- Ends the stroke of a robot's 20 mm lifting shaft by landing on a polyurethane ring. One collar sits near each end.
- Datum: the shaft's lower end. The shaft is 450 long, and the lowest 30 mm belong to the tool.
- The shaft has 90° cone seats, 1.8 deep, at heights 35 and 445.
- The rings have a 22 bore and are 32 (lower) and 40 (upper) across. The lower collar follows its ring into a pocket of 41.
- Blow: about 7 kN below and 3.3 kN above, both estimates.
- After removal, a collar must return to the same height and angle.
- A 1.5 mm gauge from a fixed notch, 45° clockwise from the lower seat as seen from above, must find the shaft's zero on the lower collar.
- 1,200 a year; bare and visible, indoors.

Two things hold the collar: a clamp for grip and a cone-point screw for position. The M4 cone screw enters the shaft's seat and fixes height and angle. The M4 clamp screw closes a 1.5 mm slit. Together I expect them to hold about 8 kN, only a little over the blow, so this needs a test.

The slit points 45° from the cone screw, toward the notch, and takes the zero gauge in its mouth. To slide on, the bore needs about 0.02 mm of play, and closing that takes about 0.06 mm off the 1.5 mm slit, which is then too tight for the gauge. So with the collar clamped on a 20 mm bar, the outer 4 mm of the slit are sawn again, 1.6 mm wide. The gauge then has 0.1 mm of play, or 0.3°. The model shows the collar unclamped, with this mouth sprung open to 1.66 mm.

The collar also fits its seat upside down. The slit is then 90° from its place, and so is the shaft's zero. Against this, a drill's point leaves a dot 1 mm wide and 0.3 mm deep in its underside, opposite the slit. The dot always faces the tool.

An outside of 40 mm covers the whole upper ring and leaves 0.5 mm all round in the 41 mm pocket. The height of 10 mm, centred on the seats, keeps the tool's 30 mm free and ends flush with the shaft's top. The clamp screw lies 13.5 mm off the axis, which leaves about 1 mm between the counterbore for its head and the shaft's bore.

It is turned from 303 bar, then drilled, tapped and slit. Stainless steel needs no coating that the blows would chip.

The model, in build123d:

```python
"""Stop collar. z = 0 is its underside, which sits 30 (lower collar) or 440 (upper) above the shaft's lower end. The slit points to +x."""

import math
from build123d import *

def tan(angle):
    return math.tan(math.radians(angle))


def polar(r, angle, about=(0, 0)):
    return (about[0] + r * math.cos(math.radians(angle)), about[1] + r * math.sin(math.radians(angle)))


def mirrored(corners):
    """Corners of the +y side, continued round the -y side."""
    return [*corners, *((x, -y, *radius) for x, y, *radius in corners[::-1] if y)]


CLEARANCE = {2.5: 2.9, 3: 3.4, 4: 4.5, 5: 5.5, 8: 9, 10: 10.5}
LEAD_IN = 0.5
SHAFT_D = 20
STOP_COLLAR_D = 40
STOP_COLLAR_H = 10
CLAMP_X = 13.5
CLAMP_SEAT = 5.5
SLIT = 1.5
SET_ANGLE = 45
MOUTH, MOUTH_DEPTH = 1.66, 4  # for the zero gauge: sawn 1.6 wide with the collar clamped on a 20 mm bar, it springs open by 0.06
DOT, DOT_DEPTH = 1, 0.3  # it marks the underside, which faces the tool


def chamfered(profile):
    """The corners of a profile; a third number chamfers that corner."""
    out = []
    for k, (r, z, *size) in enumerate(profile):
        here = Vector(r, z)
        cuts = [here + (Vector(*profile[j % len(profile)][:2]) - here).normalized() * size[0] for j in (k - 1, k + 1)] if size else [here]
        out += [(p.X, p.Y) for p in cuts]
    return out


def outline(corners):
    """A polygon; a third number rounds that corner."""
    with BuildSketch() as sketch:
        with BuildLine():
            Polyline([c[:2] for c in corners], close=True)
        make_face()
        for x, y, *radius in corners:
            if radius:
                fillet(sketch.vertices().sort_by_distance((x, y, 0))[0], radius[0])
    face = sketch.face()
    return face if face.normal_at().Z > 0 else -face


def spun(profile):
    """A solid of revolution about z, from its (r, z) corners."""
    return Solid.revolve(Plane.XZ * outline(chamfered(profile)), 360, Axis.Z)


def sink(tool, points, plane):
    with Locations(*[plane.location * Pos(*p) for p in points]):
        add(tool, mode=Mode.SUBTRACT)


def drill(points, diameter, depth, plane, point_angle=None):
    point = diameter / 2 / tan(point_angle / 2) if point_angle else 0
    sink(spun([(0, 0), (diameter / 2, 0), (diameter / 2, -depth), (0, -depth - point)]), points, plane)


def radial(angle, radius, z):
    """A face that looks outward from the z axis."""
    return Plane((*polar(radius, angle), z), x_dir=(0, 0, 1), z_dir=(*polar(1, angle), 0))


STOP_COLLAR_PROFILE = [(SHAFT_D / 2, 0, LEAD_IN), (STOP_COLLAR_D / 2, 0, LEAD_IN), (STOP_COLLAR_D / 2, STOP_COLLAR_H, LEAD_IN), (SHAFT_D / 2, STOP_COLLAR_H, LEAD_IN)]
CLAMP_FACE, CLAMP_HEAD = Plane((CLAMP_X, -CLAMP_SEAT, STOP_COLLAR_H / 2), x_dir=(1, 0, 0), z_dir=(0, -1, 0)), 8

with BuildPart() as collar:
    add(spun(STOP_COLLAR_PROFILE))
    drill([(0, 0)], CLAMP_HEAD, STOP_COLLAR_D / 2, CLAMP_FACE.offset(STOP_COLLAR_D / 2))
    drill([(0, 0)], CLEARANCE[4], CLAMP_SEAT, CLAMP_FACE)
    drill([(0, 0)], 4, STOP_COLLAR_D, CLAMP_FACE)
    drill([(0, 0)], 4, STOP_COLLAR_D / 2 - 5, radial(SET_ANGLE, STOP_COLLAR_D / 2, STOP_COLLAR_H / 2))
    extrude(outline(mirrored([(STOP_COLLAR_D, SLIT / 2), (0, SLIT / 2)])), STOP_COLLAR_H, mode=Mode.SUBTRACT)
    extrude(outline(mirrored([(STOP_COLLAR_D, MOUTH / 2), (STOP_COLLAR_D / 2 - MOUTH_DEPTH, MOUTH / 2)])), STOP_COLLAR_H, mode=Mode.SUBTRACT)
    sink(spun([(0, 0), (DOT / 2, 0), (0, -DOT_DEPTH)]), [(-(SHAFT_D + STOP_COLLAR_D) / 4, 0)], Plane((0, 0, 0), x_dir=(1, 0, 0), z_dir=(0, 0, -1)))

result = collar.part
```
